Design the piece that locks the opening of a two-legged marking divider. It swivels on one leg and is clamped by a thumb screw on the other.

- Datum: the legs' pivot. The swivel pin is 63.2 mm from it and the screw 57.2 mm.
- With the legs closed, pin and screw are 10.65 mm apart, and the lines to them from the pivot make 8.4°. The legs must open by at least 60° from there, with the screw fitted, and then be stopped.
- Pin: 3.48 mm diameter, with 2.1 mm between the leg and the pin's head. Play here shows about fourfold at the points.
- Screw: M4 with a 9 mm collar.
- Both legs have flat, level faces to lie on.
- Force between pin and screw: up to 64 N.
- It should stick out little when the legs are closed.
- Indoor use, oily hands; 6,000 a year.

A straight link would stick far out to the side when the legs are closed, so this is an arc. Its 60 mm radius lies between the two distances from the pivot, and it curves round with the legs.

At 60° pin and screw are 67.8 mm apart. An arc of 76° puts the slot's end 73.9 mm from the pin, which stops the legs at 67°. The slot starts 6° from the pin's hole. That is 6.3 mm, short of the 10.65 mm of the closed position, so the screw never blocks closing.

It is blanked from 2 mm S355 strip, which leaves 0.1 mm under the pin's head. The slot is 4.4 mm wide, and the web between slot and hole is 2.3 mm, thick enough to punch. The hole is reamed to 3.5 mm for 0.02 mm of play. With a width of 15 mm the collar bears fully on both sides of the slot, and 64 N bends the arc at only about 11 MPa.

The model, in OpenSCAD:

```openscad
// Wing. The centre of the arc is the origin, and its middle lies on +x.

$fn = 96;

WING_R = 60;
WING_W = 15;
WING_T = 2;
WING_ARC = 76;
SLOT_W = 4.4;
SLOT_START = 6;
WING_HOLE = 3.5;

// Point at a radius and angle.
function polar(r, angle) = [r * cos(angle), r * sin(angle)];

// Points along an arc, without its last one.
function arc(r, start, end, centre = [0, 0]) =
    let (steps = $fn / 2)
    [for (i = [0 : steps - 1]) centre + polar(r, start + (end - start) * i / steps)];

// Round-ended slot along the wing's arc.
module arc_slot(start, end, width) {
    inner = WING_R - width / 2;
    outer = WING_R + width / 2;
    polygon(concat(
        arc(outer, start, end),
        arc(width / 2, end, end + 180, polar(WING_R, end)),
        arc(inner, end, start),
        arc(width / 2, start + 180, start + 360, polar(WING_R, start))
    ));
}

module wing() {
    linear_extrude(WING_T)
        difference() {
            arc_slot(-WING_ARC / 2, WING_ARC / 2, WING_W);
            arc_slot(SLOT_START - WING_ARC / 2, WING_ARC / 2, SLOT_W);
            translate(polar(WING_R, -WING_ARC / 2))
                circle(d = WING_HOLE);
        }
}

wing();
```
